Middle shaft of a two-stage gear drive that rolls a robot's forearm.

- Datum: outer face of the rear bearing; z runs along the shaft.
- Bearings: two cylindrical roller bearings, 25 × 52 × 15 mm, at z 0 to 15 and 102 to 117. The shaft needs 0.4 mm of end play between them.
- Input wheel: 24.97 mm bore, 23 mm long, at z 79 to 102, shrunk on, with an 8 × 7 × 20 key centred at z 90.5.
- Output: it drives a 117-tooth wheel, module 2.5, shifted −0.3, 50 mm wide, at z 21 to 71. Centre distance 162.5 mm, ratio 9:1.
- Torque 367 Nm peak, about 255 rpm, in oil.
- Quantity: 1,000 a year.

Ratio 9 against 117 teeth leaves 13 teeth for the pinion. That is too few to cut without undercut, so it is shifted +0.3; about 0.24 would just do.

Its root is then 27.75 mm across, too small to bore for a 25 mm shaft, so pinion and shaft are one piece. The neck between the teeth and the input wheel is 27.5 mm, just under the root, and the hob runs out over it and over the rear journal. The teeth are 52 mm long, 1 mm past the wheel at each end, so the shaft can float.

Both journals are ground to 25.015 mm, which gives the input wheel 0.045 mm of shrink. The rear journal runs on to the teeth at z 20, and a spacer ring of 25.2 × 30 × 4.6 mm between them and the bearing ends at 15.4 mm, to leave the end play. The ring is asked of the gear drive's designer. A 27.5 mm shoulder, like the neck, would be too low for the bearing: with its edge broken it would be flat only to 26.5 mm across, and the inner ring's face, behind its 1 mm corner, starts at 27 mm. At peak the 25 mm section sees 16 × 367,000 / (π × 25³) = 120 MPa in twist, before bending and the keyway's notch. At z 20 there is no twist, but the rear bearing's load, about 15 kN, bends the journal with 32 × 15,000 × 12.5 / (π × 25³) = 122 MPa, before the notch of the corner there. That is drawn sharp: it needs a 1 mm radius, and the ring a chamfer to clear it.

It is turned from 16MnCr5, hobbed and case-hardened for the teeth.

CAD program (FreeCAD, mm):

```python
"""Countershaft. The brief's z = 0 lies at z = -265 here."""

import math
import FreeCAD as App
import Part
from FreeCAD import Vector

O, X, Z = Vector(0, 0, 0), Vector(1, 0, 0), Vector(0, 0, 1)


def every(count, start=0.0):
    return tuple(start + 360 * k / count for k in range(count))


CASE_RIM = -250


class Gear:
    def __init__(self, module, teeth, shift, width, backlash=0.08):
        self.module = module
        self.teeth = teeth
        self.shift = shift
        self.width = width
        self.backlash = backlash
        self.r = module * teeth / 2
        self.tip = self.r + module * (1 + shift)


COUNTER_PINION = Gear(2.5, 13, 0.3, 52, 0.05)
FIRST_STAGE_X = -186
LAST_STAGE_X = -244
COUNTER_BEARINGS_X = (CASE_RIM - 15, -163)
COUNTER_PLAY = 0.4  # the countershaft floats so far between the ribs of its two roller bearings
COUNTER_SPACER = (25.2, 30, 5 - COUNTER_PLAY)  # bore, outside and length of the ring between the rear bearing and the teeth


def polar(r, angle):
    return r * math.cos(math.radians(angle)), r * math.sin(math.radians(angle))


def turned(profile):
    """A body of revolution about Z from corners (radius, length)."""
    # the seam lies on -x, in the middle of a tooth gap
    points = [Vector(-r, 0, z) for r, z in profile]
    return Part.Face(Part.makePolygon(points + points[:1])).revolve(O, Z, 360)


def keyway(x, z0, z1, d, height):
    """The slot that a cutter of d leaves between z0 and z1, from its floor at x outwards."""
    r = d / 2
    a, b = Vector(x, -r, z0), Vector(x, r, z0)
    c, e = Vector(x, r, z1), Vector(x, -r, z1)
    wire = Part.Wire([
        Part.Arc(a, Vector(x, 0, z0 - r), b).toShape(),
        Part.LineSegment(b, c).toShape(),
        Part.Arc(c, Vector(x, 0, z1 + r), e).toShape(),
        Part.LineSegment(e, a).toShape(),
    ])
    return Part.Face(wire).extrude(X * height)


def steps(z, *lengths, edge=0.5):
    """Corners of a row of (diameter, length) from z, with each outer edge broken."""
    out = []
    for k, (d, length) in enumerate(lengths):
        sharp = [not 0 <= n < len(lengths) or (d - lengths[n][0]) / edge > 2.5 for n in (k - 1, k + 1)]
        out += [(d / 2 - edge, z), (d / 2, z + edge)] if sharp[0] else [(d / 2, z)]
        z += length
        out += [(d / 2, z - edge), (d / 2 - edge, z)] if sharp[1] else [(d / 2, z)]
    return out


def blank(outside):
    return turned(outside + [(0, outside[-1][1]), (0, outside[0][1])])


def tooth_gap(gear):
    """One side of the gap that a 20 degree hob leaves, as (radius, angle from the gap's middle), from root to tip."""
    m, slope = gear.module, math.tan(math.radians(20))
    root, datum = gear.tip - 2.25 * m, gear.r + gear.shift * m
    rack = [(h, math.pi * m / 4 + gear.backlash / 2 + (h - datum) * slope) for h in (root + 3 * m * k / 600 for k in range(601))]
    points = []
    for r in (root + (gear.tip - root) * (k / 9) ** 1.6 for k in range(10)):
        reach = [s * math.acos(h / r) - (s * math.sqrt(r * r - h * h) - w) / gear.r for h, w in rack if h <= r for s in (1, -1)]
        points.append((r, math.degrees(max(reach))))
    return points


def tooth_gaps(gear, z):
    """What the hob takes away; a tooth stands on +x."""
    flank = tooth_gap(gear)
    left, right = ([Vector(*polar(r, s * a), z) for r, a in flank] for s in (1, -1))
    left_flank, right_flank = Part.BSplineCurve(), Part.BSplineCurve()
    left_flank.interpolate(left)
    right_flank.interpolate(right)
    left_out = Vector(gear.tip + 1, left[-1].y, z)
    right_out = Vector(gear.tip + 1, right[-1].y, z)
    gap = Part.Wire([
        left_flank.toShape(),
        Part.LineSegment(left[-1], left_out).toShape(),
        Part.LineSegment(left_out, right_out).toShape(),
        Part.LineSegment(right_out, right[-1]).toShape(),
        right_flank.toShape(),
        Part.LineSegment(right[0], left[0]).toShape(),
    ])
    cutter = Part.Face(gap).extrude(Z * gear.width)
    return [cutter.rotated(O, Z, a) for a in every(gear.teeth, 180 / gear.teeth)]


COUNTER_KEY_X = FIRST_STAGE_X + 11.5
COUNTERSHAFT_BLANK = steps(
    COUNTER_BEARINGS_X[0],
    (25.015, 15 + COUNTER_PLAY + COUNTER_SPACER[2]),
    (2 * COUNTER_PINION.tip, COUNTER_PINION.width),
    (27.5, 7),
    (25.015, 38),
)
gear = COUNTER_PINION
z = LAST_STAGE_X - 1

part = blank(COUNTERSHAFT_BLANK)
part = part.cut(keyway(8.5, COUNTER_KEY_X - 6, COUNTER_KEY_X + 6, 8, 5))
part = part.cut(tooth_gaps(gear, z))

result = part
Part.show(result)
```
